Datum: x from the control unit's rear, y from centre, z from its underside. The chassis carries everything inside, and its sides show between the covers.

- Floor: underside at z 8, on the lower cover's cups. M4 screws pass to pillars at (50,±100) and (120,±100); at (230,±100) they end in the floor.
- Circuit board and capacitor posts, M3 standoffs: (13,-60) (14,6) (14,85) (38,-86) (136,-85) (136,85) (88,-85) (88,26).
- Power supply, M3 from below: x 159.5 and 236.5, y -57.5 and 47.5.
- Rear panel: inner face x 4, M3 at y ±108, z 28 and 78.
- Screen plate: its back slopes 53°, with M3 studs at y ±108 through (x 250.6, z 61.3) and (x 206.1, z 120.4).
- Covers: 238 wide inside; the roof's inner face lies at z 98 at the rear and rises to the screen.

Five M4 earth studs, and two saddles for mains leads along the +y wall. Leaning puts 50 N on the pillars. 1,000 yearly.

One sheet can be floor, sides and all four mounting flanges, so I cut it by laser from 2 mm 5052-H32 aluminium and bend it. That needs no tooling, and the powder-coated sides are the visible surface.

The outer faces stand at y ±118.5, about 0.5 mm inside the covers. The sides reach z 89 at the rear and climb to about z 128 behind the screen, because its upper studs sit at z 120.

Flanges 17 mm wide turn inward at the rear and along the slope. Every bend has the same 2 mm inside radius. The rear flanges start at z 18, 6 mm above the floor's bend, so the bends never meet.

The rear panel's holes are 4.2 mm for clinch nuts, the screen's 3.4 mm for its studs. The two front floor holes are 5.4 mm for M4 clinch nuts, as no pillar stands there. The earth studs have 4 mm holes, the saddles 4.8 mm.

CAD program (build123d, mm):

```python
"""Core chassis."""

from math import cos, radians, sin, tan
from build123d import *

LENGTH, WIDTH, HEIGHT = 280, 245, 101
EDGE_R = 12
SLOPE, RISE = 53, 37  # of the screen; of the sides' top edge where it climbs, square to the screen
SCREEN_X = 279.5
SCREEN_Z = 30.5
GLASS_T, BOND_T = 2, 0.5  # a frame of elastic sheet bonds the glass to its carrier
PANE_T = GLASS_T + BOND_T
TOP_BEND_R = 30
PILLAR_Y = 100
REAR_BOSS = 50
MID_BOSS = 120
FRONT_BOSS = 230
SHEET = 2
BEND_R = 2
BEND = SHEET + BEND_R
CHASSIS_Y, CHASSIS_Z, CHASSIS_TOP = 118.5, 8, 89
REAR_X = 2
FLANGE_W, FLANGE_Z, FLANGE_Y = 17, 18, 108  # inward flanges and their screws
PANEL_SCREWS = [(y, z) for y in (-FLANGE_Y, FLANGE_Y) for z in (28, 78)]
SCREEN_FLANGE = (30, 128)  # up the slope
SCREEN_STUDS = [(y, s) for y in (-FLANGE_Y, FLANGE_Y) for s in (42, 116)]
M3_CLEAR, M4_CLEAR, M3_CLINCH, M4_CLINCH = 3.4, 4.5, 4.2, 5.4
LINK_EARTH, PANEL_EARTH, INLET_EARTH, SUPPLY_EARTH, SCREEN_EARTH = (90, -104), (36, 104), (90, 104), (165, 104), (190, -104)  # a stud for each wire
SADDLE_HOLE = 4.8
CORE_SADDLES = [(100, 108), (142, 108)]
SUPPLY_X, SUPPLY_Y, SUPPLY_PITCH = 198, -5, (105, 77)
SUPPLY_SCREWS = [(SUPPLY_X + a * SUPPLY_PITCH[1] / 2, SUPPLY_Y + b * SUPPLY_PITCH[0] / 2) for a in (-1, 1) for b in (-1, 1)]
PULSE_SCREWS = [(13, -60), (14, 6), (14, 85), (38, -86), (136, -85), (136, 85)]
STORE_X = 88
CLAMP_POSTS = [(STORE_X, -85), (STORE_X, 26)]
FRONT = (1, 0, 0)
BACK = (-1, 0, 0)
LEFT = (0, -1, 0)
RIGHT = (0, 1, 0)
SCREEN = Plane((SCREEN_X, 0, SCREEN_Z), RIGHT, (sin(radians(SLOPE)), 0, cos(radians(SLOPE))))


def both(*xs, y=PILLAR_Y):
    return [(x, side * y) for x in xs for side in (-1, 1)]


def on_screen(up, deep):
    """x and z of the point that lies so far up the screen and so deep under its face."""
    point = SCREEN.from_local_coords((0, up, -deep))
    return point.X, point.Z


def outline(*corners):
    """A face from corners (x, y) or (x, y, radius)."""
    with BuildSketch() as face:
        with BuildLine():
            Polyline(*[corner[:2] for corner in corners], close=True)
        make_face()
        for x, y, radius in (corner for corner in corners if len(corner) == 3):
            fillet(face.vertices().sort_by_distance((x, y, 0))[0], radius)
    return face.sketch


def bent(thick, radius, *middle):
    """The section of bent sheet whose middle runs through the points."""
    with BuildLine() as line:
        FilletPolyline(*middle, radius=radius + thick / 2)
    left, right = (line.wire().offset_2d(thick / 2, side=side, closed=False) for side in (Side.LEFT, Side.RIGHT))
    ends = [Edge.make_line(left @ k, min(right @ 0, right @ 1, key=lambda p: (p - left @ k).length)) for k in (0, 1)]
    return Face(Wire([*left.edges(), *right.edges(), *ends]))


def across(side_view, half=WIDTH):
    """A side view drawn out to both sides."""
    with BuildPart() as prism:
        with BuildSketch(Plane.XZ):
            add(side_view)
        extrude(amount=half, both=True)
    return prism.part


def holes(d, places, depth=None):
    with Locations(*places):
        Hole(d / 2, depth)


CHASSIS_REAR = REAR_X + SHEET + BEND


def channel(*side_view):
    """Floor and both walls of a chassis."""
    y, z = CHASSIS_Y - SHEET / 2, CHASSIS_Z + SHEET / 2
    with BuildPart() as body:
        with BuildSketch(Plane.YZ):
            add(bent(SHEET, BEND_R, (-y, 2 * HEIGHT), (-y, z), (y, z), (y, 2 * HEIGHT)))
        extrude(amount=LENGTH, dir=FRONT)
        add(across(outline(*side_view)), mode=Mode.INTERSECT)
    return body.part


def flanges(face, start, end, d, places):
    """A flange bent inward from each wall; its outside lies in the plane face, along whose y it runs."""
    with BuildPart() as pair:
        with BuildSketch(Plane.XZ.offset(-start)):
            y = CHASSIS_Y - SHEET / 2
            add(bent(SHEET, BEND_R, (y, -BEND - 1), (y, -SHEET / 2), (CHASSIS_Y - FLANGE_W, -SHEET / 2)))
        extrude(amount=end - start, dir=RIGHT)
        mirror(about=Plane.YZ)
        holes(d, places)
    return face.location * pair.part


def rear_flanges():
    return flanges(Plane((REAR_X + SHEET, 0, 0), LEFT, BACK), FLANGE_Z, CHASSIS_TOP, M3_CLINCH, PANEL_SCREWS)


deep = PANE_T + SHEET
toe, peak = on_screen(10, deep + BEND), on_screen(SCREEN_FLANGE[1], deep + BEND)
knee = peak[0] - (peak[1] - CHASSIS_TOP) / tan(radians(RISE))
with BuildPart() as chassis:
    add(channel((CHASSIS_REAR, 0), (toe[0], 0), toe, peak, (knee, CHASSIS_TOP, TOP_BEND_R + EDGE_R), (CHASSIS_REAR, CHASSIS_TOP)))
    holes(M4_CLEAR, both(REAR_BOSS, MID_BOSS))
    holes(M4_CLINCH, both(FRONT_BOSS))
    holes(M3_CLINCH, PULSE_SCREWS + CLAMP_POSTS)
    holes(M3_CLEAR, SUPPLY_SCREWS)
    holes(4, [LINK_EARTH, PANEL_EARTH, INLET_EARTH, SUPPLY_EARTH, SCREEN_EARTH])
    holes(SADDLE_HOLE, CORE_SADDLES)
    add(rear_flanges())
    add(flanges(SCREEN.offset(-deep), *SCREEN_FLANGE, M3_CLEAR, SCREEN_STUDS))

result = chassis.part
```
